In each of the two work heads of a crankshaft welding machine, a chuck's turntable is first indexed by hand and then trimmed by up to 2 degrees each way. We need the part that links the turntable to the trim screws, 50 a year. It sits round the turntable's drum, 119.9 mm in diameter, in a recess of 160 mm that is 15 mm high. It must turn freely on the drum and lock to it from outside, through a notch 24 mm wide. At 90 degrees to that notch, an 8 mm dowel has to stand out from it to a radius of 101 mm; the ends of two opposed M8 screws push this dowel at a radius of 95. Turning the eased table takes about 20 N m.

The space between drum and recess is a ring, and so is the part: 156 outside, 120 inside and 14 high. That leaves 0.1 mm on the drum's diameter, 2 mm to the recess all round and 1 mm in height. It is turned and bored from thick C45 tube, which wastes less than solid bar.

The wall is 18 mm thick. An M8 thread goes through it radially, for a screw that clamps the drum. To hold 20 N m at 60 mm radius takes 333 N of friction; with two contacts and a coefficient of 0.15 the screw must press with 1.1 kN, which is light work for M8.

At 90 degrees a hole is reamed 0.03 under 8 mm, so the dowel is a press fit over 17 of the wall's 18 mm. The trim screws load it with 210 N, 17 mm outside the ring, which bends it to about 70 MPa.

The model, in CadQuery:

```python
"""Friction ring."""

import cadquery as cq

PRESS = 0.03
DRUM_D = 120
FRICTION_D = 156
FRICTION_T = 14


def ring(outer, inner, z0, z1, edge=0.5):
    return (
        cq.Workplane("XY", origin=(0, 0, z0))
        .circle(outer / 2)
        .circle(inner / 2)
        .extrude(z1 - z0)
        .faces("|Z")
        .edges()
        .chamfer(edge)
    )


friction = ring(FRICTION_D, DRUM_D, -FRICTION_T / 2, FRICTION_T / 2)
friction = friction.cut(
    cq.Workplane("YZ", origin=(FRICTION_D / 2, 0, 0)).circle(8 / 2).extrude(-25)
)
friction = friction.cut(
    cq.Workplane("XZ", origin=(0, FRICTION_D / 2, 0)).circle((8 - PRESS) / 2).extrude(25)
)

result = friction
```
